- Holds a 24 V power supply above the deck of a laboratory robot, so that liquid on the deck can't reach it. A kerb 12 mm high keeps spills out of this area.
- Datum: the supply's centre, on the deck.
- Deck: four M4 threads, 92 mm fore and aft, 39 mm to each side.
- Supply: 159 × 97 mm, 480 g (4.7 N). Four M3 threads in its underside, 58.5 mm fore and aft, 38.5 mm to each side. A screw may enter it by 2 mm at most.
- The supply's screws are M3 × 4 with 0.6 mm toothed washers, and go in before the unit is set on the deck.
- Neighbours on the deck: a circuit board 100 mm in front, earth terminals 106 mm behind.
- 15 to 30 °C, dry in normal use.
- 200 a year.

A light box on four screws needs only a bent sheet. The stand is 1.5 mm DC01 steel, laser cut, bent four times into a flat-topped bridge and zinc plated.

- **Height:** 15 mm. Even if liquid stood as high as the 12 mm kerb, the supply would be 3 mm above it. The space below also takes the supply's screw heads.
- **Sheet:** with the washer, 1.5 mm leaves 4 − 1.5 − 0.6 = 1.9 mm of each screw in the supply, under the 2 mm limit. A 1 mm sheet would let the same screw in by 2.4 mm.
- **Top:** 169 × 98 mm, a little larger than the supply, so it is carried over its whole base.
- **Feet:** turned outward, so their M4 screws can be driven from above with the supply already on. The holes lie far enough from the bends for the heads to sit flat. The feet end 98 mm from the centre, 2 mm short of the circuit board.

The model, in CadQuery:

```python
"""Supply stand. The origin is the rear left corner of the deck's top, with x to the front and z up; the datum, under the supply's centre, lies at x = 195, y = 115."""

import cadquery as cq


def grid(xs, ys):
    return [(x, y) for x in xs for y in ys]


def both(size, middle=0):
    return middle - size, middle + size


CLEAR = {2: 2.4, 2.5: 2.9, 3: 3.4, 4: 4.5, 5: 5.5}

SHEET = 1.5
STAND_X, STAND_Y, STAND_H, STAND_LIP = (112, 278), (66, 164), 15, 15  # the supply stands clear of the deck
STAND_FEET = grid((STAND_X[0] - 9, STAND_X[1] + 9), (STAND_Y[0] + 10, STAND_Y[1] - 10))
SUPPLY = (sum(STAND_X) / 2, sum(STAND_Y) / 2, STAND_H)
SUPPLY_TAPS = grid(both(58.5), both(38.5))

x0, top = STAND_X[0], STAND_H - SHEET
middle = SUPPLY[0]
inner, outer = SHEET, 2 * SHEET  # bend radii

# Half of the folded sheet, mirrored about the middle of the stand
stand = (
    cq.Workplane("XZ", origin=(0, STAND_Y[1], 0))
    .moveTo(x0 - STAND_LIP, 0)
    .lineTo(x0 - outer, 0)
    .tangentArcPoint((x0, outer), relative=False)
    .lineTo(x0, top - inner)
    .tangentArcPoint((x0 + inner, top), relative=False)
    .lineTo(middle, top)
    .lineTo(middle, STAND_H)
    .lineTo(x0 - SHEET + outer, STAND_H)
    .tangentArcPoint((x0 - SHEET, STAND_H - outer), relative=False)
    .lineTo(x0 - SHEET, SHEET + inner)
    .tangentArcPoint((x0 - SHEET - inner, SHEET), relative=False)
    .lineTo(x0 - STAND_LIP, SHEET)
    .close()
    .extrude(STAND_Y[1] - STAND_Y[0])
    .mirror("YZ", (middle, 0, 0), union=True)
)

stand = (
    stand.copyWorkplane(cq.Workplane("XY", origin=(0, 0, SHEET)))
    .pushPoints(STAND_FEET)
    .hole(CLEAR[4], SHEET)
)
stand = (
    stand.copyWorkplane(cq.Workplane("XY", origin=SUPPLY))
    .pushPoints(SUPPLY_TAPS)
    .hole(CLEAR[3], SHEET)
)

result = stand
```
